- Two of these tie together the three main plates of a walking robot's torso: an upright bulkhead, a front plate parallel to it, and a level deck above.
- Datum: the bulkhead's front face, and the height of the hip axes.
- The front plate's rear face is 45 mm ahead. The deck's underside is 98 mm up, and the deck ends 23 mm ahead.
- All three neighbours have clearance holes for M4 screws on this part's centre plane: bulkhead at heights −8, 32 and 72 mm; front plate at 5 and 16 mm; deck 14 mm ahead of the datum.
- A hard landing behind the hips tips the bulkhead fore and aft with 118 N m about its mid-thickness, 4 mm behind the datum. The pair shares this.
- Dry indoor use; 100 a year.

The part has to hold three plates square and resist 118 N m of tipping. The deck screw sits 18 mm ahead of the bulkhead's middle, so each of the two plates pulls on it with 118 / 0.018 / 2, about 3.3 kN.

An M4 thread 10 mm deep in an edge carries that. It also sets the thickness: 8 mm leaves 2 mm of metal on each side of the screw. I mill the part from 6061 plate and tap the three edges in a jig.

The profile is 45 mm deep at the bottom, where it meets the front plate. Above that it slopes back to the deck's front end, because nothing needs holding in that corner.

A rounded triangular window takes weight out of the middle. It stays 16 mm from the bulkhead edge, so the 12.1 mm deep core holes there stop 3.9 mm short of it.

The part in FreeCAD (millimetres):

```python
"""Side plate. x runs to the rear, y up from the height of the hip axes, z through the thickness; the bulkhead's front face is at x = -89."""

import math
import FreeCAD as App
import Part
from FreeCAD import Vector

PITCH = {2.5: 0.45, 3: 0.5, 4: 0.7, 5: 0.8, 8: 1.25}
MOUNT_Z = 42
OUTPUT_Z = 64
BRACKET_Y = -67
REAR_Y = BRACKET_Y - OUTPUT_Z
BULKHEAD_Y = REAR_Y + MOUNT_Z
DECK_Z = 98
CHEST_BACK = -140
SIDE_T = 8
FRONT_T = 6
SIDE_REAR_Z, SIDE_FRONT_Z, SIDE_TOP_Y, FRAME_TAP = (-8, 32, 72), (5, 16), -103, 10


def rounded(corners):
    """A face through corners (x, y) or (x, y, radius)."""
    spots = []
    for k, corner in enumerate(corners):
        before, here, after = (Vector(c[0], c[1], 0) for c in (corners[k - 1], corner, corners[(k + 1) % len(corners)]))
        r = corner[2] if len(corner) > 2 else 0
        a, b = (before - here).normalize(), (after - here).normalize()
        half = a.getAngle(b) / 2
        spots.append([here + a * (r / math.tan(half)), here + (a + b).normalize() * (r / math.sin(half) - r), here + b * (r / math.tan(half))] if r else [here])
    return closed(spots)


def closed(spots):
    """A face from corners of one point and arcs of three, joined by lines."""
    edges = []
    for spot, following in zip(spots, spots[1:] + spots[:1]):
        if len(spot) == 3:
            edges.append(Part.Arc(*spot).toShape())
        edges.append(Part.LineSegment(spot[-1], following[0]).toShape())
    return Part.Face(Part.Wire(edges))


def blind_threads(shape, points, d, depth, way):
    """Threads from points along way; the core hole runs three pitches further."""
    for point in points:
        shape = shape.cut(Part.makeCylinder(d / 2, depth, point, way))
        shape = shape.cut(Part.makeCylinder((d - PITCH[d]) / 2, 3 * PITCH[d], point + way * depth, way))
    return shape


front = CHEST_BACK + FRONT_T
plate = rounded([(front, -17, 3), (BULKHEAD_Y, -17), (BULKHEAD_Y, DECK_Z), (-112, DECK_Z, 3), (front, 40, 20)]).extrude(Vector(0, 0, SIDE_T))
plate = plate.cut(rounded([(-125, 28, 5), (-105, 28, 5), (-105, 90, 5)]).extrude(Vector(0, 0, SIDE_T)))
plate = blind_threads(plate, [Vector(BULKHEAD_Y, z, SIDE_T / 2) for z in SIDE_REAR_Z], 4, FRAME_TAP, Vector(-1, 0, 0))
plate = blind_threads(plate, [Vector(front, z, SIDE_T / 2) for z in SIDE_FRONT_Z], 4, FRAME_TAP, Vector(1, 0, 0))
plate = blind_threads(plate, [Vector(SIDE_TOP_Y, DECK_Z, SIDE_T / 2)], 4, FRAME_TAP, Vector(0, -1, 0))

result = plate
Part.show(result)
```
